- Stands a folding ladder on the floor, at each end of its two cross bars: 4 a ladder, 200,000 a year.
- Bar: aluminium tube 58 mm high and 20 mm thick, with 1.4 mm walls and 5 mm corners. Each 58 mm face has a 4.2 mm hole on its centre line, 50 mm from the bar's end.
- The floor line is 54 mm below the bar's middle, measured down the leg, level with a shoe farther in along the bar.
- The legs lean 74.5 degrees to the floor as a platform, and 65 to 75 degrees in other uses. One part must serve both ends of a bar, so it meets the lean from either side.
- Load: up to 735 N.
- It must grip wet tiles without scratching them, let rainwater out, and stay on when the ladder is carried.

One part for both ends means a symmetric sole. I give it two flat halves, each lying flat at 74.5 degrees, joined by a 25 mm radius that bears at steeper leans. At flatter ones, down to 65 degrees, the foot stands on its outer edge, so its grip there must be tested. V-grooves give tread, and the sole spreads to 56 mm across the bar's thickness.

The material is moulded TPE, soft enough to grip and not to scratch. The socket takes 66 mm of the bar. Its walls need 0.6 degrees of draft, which would leave the foot loose, so straight ribs inside press the bar by 0.4 mm a side. A pip in each flank snaps 0.8 mm into the bar's hole.

The core also hollows the sole, leaving ribs between the pockets so that no section is thick. Two slides form the recessed flanks. The 4 mm end plate has two slots to drain the bar, 26 mm either side of its middle. The lower one ends at 27.5 mm, just above the tube's inner floor at 27.6 mm, so less than 1 mm of water stays in the leaning bar. At 16 mm it would end at 17.5 mm and keep about 10 mm in.

CAD program (FreeCAD, mm):

```python
"""Foot. x runs down the leg from the bar's middle, z outward along the bar from the foot's mouth; the bar ends at z = 66."""

from math import radians, tan
import FreeCAD as App
import Part
from FreeCAD import Vector

LEAN = 74.5  # legs to the floor
BAR_H = 58
BAR_W = 20
BAR_R = 5
SOLE, SOLE_W, SOLE_R = 54, 56, 25  # below the bar's middle; each half of the sole lies flat at one lean
TREAD, TREADS = 1.2, (9, 15, 21)  # grooves in the sole
SKIN, DRAFT = 2.5, 0.6
FLARE_AT = 12  # the flanks spread from here down
FOOT_L, FOOT_RIM, FOOT_END = 70, 4, 4
POCKET_TOP, POCKET_RIB = 26, 2
CRUSH_W, CRUSH_AT, PINCH = 4, 18, 0.4  # ribs that grip the bar
PIP_R = 2.5
PIP_H = 0.8
PIP_AT = 16
DRAIN_L, DRAIN_W, DRAINS = 11, 3, (-26, 26)  # the lower slot ends just above the bar's inner floor
TOP, ROOF, FLANK = -BAR_H / 2 - SKIN - 1, BAR_H / 2 + SKIN + 0.6, BAR_W / 2 + SKIN + 0.6
RAKE = tan(radians(90 - LEAN))
HEEL = SOLE - RAKE * SOLE_W / 2
PLAY = 0.2


def closed_wire(spans):
    """Lines that join the spans in turn; a span is one point or the three points of an arc."""
    edges = []
    for span, following in zip(spans, spans[1:] + spans[:1]):
        if len(span) == 3:
            edges.append(Part.Arc(*span).toShape())
        edges.append(Part.makeLine(span[-1], following[0]))
    return Part.Wire(edges)


def inset_wire(corners, inset, z):
    """A convex outline at height z, moved in by inset; corners are (x, y, radius), counterclockwise."""
    points = [Vector(x, y, z) for x, y, _ in corners]
    normals = [
        (b - a).cross(Vector(0, 0, 1)).normalize()
        for a, b in zip(points, points[1:] + points[:1])
    ]
    spans = []
    for i, (_, _, radius) in enumerate(corners):
        before, after = normals[i - 1], normals[i]
        miter = (before + after) * (1 / (1 + before.dot(after)))
        if radius:
            centre = points[i] - miter * radius
            middle = (before + after).normalize()
            spans.append([centre + n * (radius - inset) for n in (before, middle, after)])
        else:
            spans.append([points[i] - miter * inset])
    return closed_wire(spans)


def drafted(corners, length):
    """A prism up from z = 0 that narrows by the draft."""
    inset = length * tan(radians(DRAFT))
    return Part.makeLoft([inset_wire(corners, 0, 0), inset_wire(corners, inset, length)], True, True)


def sole_block(flank, length):
    """A symmetric outline, from the flank's corners down to the sole, with draft and tread."""
    side = [(x, y, 2 * SKIN) for x, y in flank] + [(HEEL, SOLE_W / 2, SKIN)]
    outline = [(x, -y, r) for x, y, r in side] + [(SOLE, 0, SOLE_R)] + side[::-1]
    block = drafted(outline, length)
    groove = Part.makeBox(TREAD, TREAD, length + 2, Vector(-TREAD / 2, -TREAD / 2, -1))
    groove.rotate(Vector(0, 0, 0), Vector(0, 0, 1), 45)
    groove.rotate(Vector(0, 0, 0), Vector(0, 1, 0), -DRAFT)
    for y in TREADS:
        for way in (1, -1):
            block = block.cut(groove.translated(Vector(SOLE - RAKE * y, way * y, 0)))
    return block


def socket(depth):
    """The room for the bar: drafted walls, ribs without draft that grip, and a pip in each flank."""
    slack = depth * tan(radians(DRAFT))
    x = (BAR_H + 2 * slack + PLAY) / 2
    y = (BAR_W + 2 * slack + PLAY) / 2
    room = drafted([(-x, -y, BAR_R), (x, -y, BAR_R), (x, y, BAR_R), (-x, y, BAR_R)], depth)
    grips = []
    for side in (1, -1):
        for way in (1, -1):
            x = way * CRUSH_AT
            y = side * (BAR_W + SKIN - 2 * PINCH) / 2
            grips.append(Part.makeBox(CRUSH_W, SKIN, depth, Vector(x - CRUSH_W / 2, y - SKIN / 2, 0)))
            x = way * (BAR_H + SKIN - 2 * PINCH) / 2
            y = side * BAR_W / 4
            grips.append(Part.makeBox(SKIN, CRUSH_W, depth, Vector(x - SKIN / 2, y - CRUSH_W / 2, 0)))
        grips.append(Part.makeSphere(PIP_R, Vector(0, side * (BAR_W / 2 + PIP_R - PIP_H), PIP_AT)))
    for grip in grips:
        room = room.cut(grip)
    return room


def pockets(depth, top=POCKET_TOP):
    """Cores in the sole and in the flanks beside the bar, with ribs between them."""
    wide = lambda x: FLANK - 1.1 * SKIN + (x - FLARE_AT) * (SOLE_W / 2 - FLANK) / (HEEL - FLARE_AT)
    low, tip = HEEL - SKIN, SOLE - 1.4 * SKIN
    floor = lambda y: tip + (low - tip) * y / wide(low)
    beside = [(top, FLANK, 0), (floor(FLANK), FLANK, 0), (low, wide(low), 0), (top, wide(top), 0)]
    near, far = POCKET_RIB / 2, FLANK - POCKET_RIB
    below = [(ROOF, near, 0), (floor(near), near, 0), (floor(far), far, 0), (ROOF, far, 0)]
    cores = [drafted(corners, depth) for corners in (beside, below)]
    return cores + [core.mirror(Vector(0, 0, 0), Vector(0, 1, 0)) for core in cores]


def foot_block():
    return sole_block([(TOP, FLANK)], FOOT_L)


def foot_recess():
    """The hollow in one flank, between the rim and the end plate."""
    spread = SOLE_W * tan(radians(2 * DRAFT))
    section = [
        (FLANK - 1, FOOT_RIM + spread),
        (FLANK - 1 + SOLE_W, FOOT_RIM),
        (FLANK - 1 + SOLE_W, FOOT_L - FOOT_END),
        (FLANK - 1, FOOT_L - FOOT_END - spread),
    ]
    band = Part.Face(Part.makePolygon([Vector(-SOLE_W, y, z) for y, z in section + section[:1]]))
    band = band.extrude(Vector(2 * SOLE_W, 0, 0))
    outline = [(TOP, FLANK), (FLARE_AT, FLANK), (HEEL, SOLE_W / 2), (HEEL, SOLE_W), (TOP, SOLE_W)]
    hollow = Part.Face(Part.makePolygon([Vector(x, y, 0) for x, y in outline + outline[:1]]))
    return hollow.extrude(Vector(0, 0, FOOT_L)).common(band)


def foot_drains():
    y = (DRAIN_L - DRAIN_W) / 2
    spread = FOOT_END * tan(radians(2 * DRAFT))
    drains = []
    for x in DRAINS:
        wires = []
        for r, z in ((DRAIN_W / 2, FOOT_L - FOOT_END), (DRAIN_W / 2 + spread, FOOT_L)):
            wires.append(closed_wire([
                [Vector(x + r, y, z), Vector(x, y + r, z), Vector(x - r, y, z)],
                [Vector(x - r, -y, z), Vector(x, -y - r, z), Vector(x + r, -y, z)],
            ]))
        drains.append(Part.makeLoft(wires, True, True))
    return drains


recess = foot_recess()
result = foot_block()
for hollow in (
    recess,
    recess.mirror(Vector(0, 0, 0), Vector(0, 1, 0)),
    *foot_drains(),
    socket(FOOT_L - FOOT_END),
    *pockets(FOOT_L - FOOT_END),
):
    result = result.cut(hollow)
result = result.removeSplitter()
Part.show(result)
```
